In a recliner drive this shaft takes 1.9 N m from a gear wheel and moves a nut against 1,000 N, 1,500 N at peak, which pushes the shaft towards the gearbox. With x from the gearbox's front face, the nut (Tr14 × 6, two right-hand starts) works between x −388 and 0; an 8.3 mm plain bore supports the far end from x −426 to −414, and a collar with a 15 mm bore surrounds the shaft from x 14 to 23. The wheel sits from x 24 to 39.7 on 12 mm with flats 8.5 mm apart, a brake disc with a 10 mm flatted hole from 40 to 42 takes the whole push, and an 8 mm drum bore runs to 60.5, behind which a 20 mm washer must be held 0.35 mm clear of a bearing that ends at 61. The yearly quantity is 100,000.

Compression over a long free length rules here. With a 10.5 mm thread root and at most 428 mm from nut to disc, the screw buckles at about 6.6 kN, over four times the peak. C45 bar gives the stiffness and machines well.

Behind the thread's relief every diameter steps down from 14 mm, so the shaft is turned from one bar and passes through the collar. A 14 mm shoulder at x 24 locates the wheel. The step from 12 to 10 mm at x 40 presses on the disc: about 18 mm² carries 1,000 N at 56 MPa.

One pair of milled flats, 8.5 mm apart, drives both wheel and disc and runs out in a 5.5 mm radius. The journal is 7.96 mm. It ends at x 61.35, so a washer clamped on its end by an M5 screw leaves the 0.35 mm play. The tip is 8 mm, and the thread has a 10.4 mm relief at the gearbox end.

CAD program (CadQuery, mm):

```python
"""Lead screw. z is the product's x."""

from math import radians, tan
import cadquery as cq

FREE_TRACK = 420
DRAFT = 1
CAP_DEPTH = 6
TIP_D = 8
TIP_L = 12
TRACK_X = -FREE_TRACK - CAP_DEPTH
SCREW_D, SCREW_ROOT, SCREW_PITCH, SCREW_STARTS, FLANK = 14, 10.5, 3, 2, 15
SCREW_LEAD = SCREW_PITCH * SCREW_STARTS
SCREW_GROOVE = 1  # width at the root
TIP_X, THREAD_END, RELIEF_D, STOP_X, HUB_X = TRACK_X + 2, 14, 10.4, 21, 24
THREAD_X = TIP_X + TIP_L
SEAT_D, SEAT_END, SEAT_FLATS, FLATS_R = 12, 40, 8.5, 5.5  # the wheel's seat; its two flats run on through the brake disc
BEARING_X = 50
BEARING_W = 11
END_PLAY = 0.35  # the retainer seats on the screw's end and leaves disc, drum and bearing this much
END_X = BEARING_X + BEARING_W + END_PLAY
RETAINER_D = 5
RETAINER_PITCH = 0.8
RETAINER_TAP = 10
RETAINER_DRILL = 13
DISC_T = 2
DISC_SEAT_D = 10
DRUM_X = SEAT_END + DISC_T
DISC_SEAT_END = DRUM_X - 0.3
DRUM_BORE = 8
JOURNAL_D = DRUM_BORE - 0.04


def lean(height, angle=DRAFT):
    """How far a drafted face moves over that height."""
    return height * tan(radians(angle))


def turned(points):
    """A piece that is round about Z, from its half section as (radius, z)."""
    return cq.Workplane("XZ").polyline(points).close().revolve(360, (0, 0, 0), (0, 1, 0))


def groove_turn(root_r, mouth_r, root_w, flank, lead):
    """One right-hand turn of a thread's groove, which starts on +X at z = 0."""
    mouth_w = root_w + 2 * lean(abs(mouth_r - root_r), flank)
    path = cq.Wire.makeHelix(lead, lead, root_r)
    section = [(root_r, -root_w / 2), (mouth_r, -mouth_w / 2), (mouth_r, mouth_w / 2), (root_r, root_w / 2)]
    return cq.Workplane("XZ").polyline(section).close().sweep(path, isFrenet=True)


def groove_starts(through, pitch, lead, z0, z1):
    """Where the turns of all starts begin, so that they cover z0 to z1 and one passes +X at z = through."""
    first, last = int((z0 - lead - through) // pitch), int((z1 - through) // pitch) + 1
    return [(0, 0, through + k * pitch) for k in range(first, last + 1)]


def threaded_bar(leads):
    """So many leads of the screw's thread, from z = 0: the faces of one lead, repeated."""
    groove = groove_turn(SCREW_ROOT / 2, SCREW_D / 2 + 0.3, SCREW_GROOVE, FLANK, SCREW_LEAD)
    one = cq.Workplane("XY").circle(SCREW_D / 2).extrude(SCREW_LEAD)
    for at in groove_starts(0, SCREW_PITCH, SCREW_LEAD, 0, SCREW_LEAD):
        one = one.cut(groove.translate(at))
    first, last = one.faces("<Z").val(), one.faces(">Z").val()
    flanks = one.faces("not %PLANE").vals()
    steps = [cq.Location((0, 0, k * SCREW_LEAD)) for k in range(leads)]
    faces = [first, last.moved(steps[-1]), *[face.moved(step) for step in steps for face in flanks]]
    return cq.Workplane(obj=cq.Solid.makeSolid(cq.Shell.makeShell(faces)))


r, relief, seat, disc, journal = SCREW_D / 2, RELIEF_D / 2, SEAT_D / 2, DISC_SEAT_D / 2, JOURNAL_D / 2
screw = turned([(0, THREAD_END), (relief, THREAD_END), (relief, STOP_X), (r, STOP_X), (r, HUB_X), (seat, HUB_X), (seat, SEAT_END), (disc, SEAT_END),
                (disc, DISC_SEAT_END - 0.3), (disc - 0.3, DISC_SEAT_END), (journal, DISC_SEAT_END), (journal, END_X - 0.4), (journal - 0.4, END_X), (0, END_X)])

flat = (  # they run out in the cutter's radius, before the wheel
    cq.Workplane("XZ")
    .moveTo(SEAT_FLATS / 2, DRUM_X)
    .lineTo(SEAT_FLATS / 2, HUB_X)
    .tangentArcPoint((SEAT_FLATS / 2 + FLATS_R, HUB_X - FLATS_R), relative=False)
    .lineTo(SCREW_D, HUB_X - FLATS_R)
    .lineTo(SCREW_D, DRUM_X)
    .close()
    .extrude(r, both=True)
)
screw = screw.cut(flat).cut(flat.mirror("YZ"))

screw = screw.faces(">Z").workplane().cboreHole(RETAINER_D - RETAINER_PITCH, RETAINER_D, RETAINER_TAP, RETAINER_DRILL)

tip = turned([(0, TIP_X), (TIP_D / 2 - 0.5, TIP_X), (TIP_D / 2, TIP_X + 0.5), (TIP_D / 2, THREAD_X), (0, THREAD_X)])
thread = threaded_bar((THREAD_END - THREAD_X) // SCREW_LEAD).translate((0, 0, THREAD_X))
lead_in = turned([(relief, THREAD_X), (r + 1, THREAD_X), (r + 1, THREAD_X + r + 1 - relief)])
screw = screw.union(tip).union(thread, clean=False).cut(lead_in, clean=False)

result = screw
```
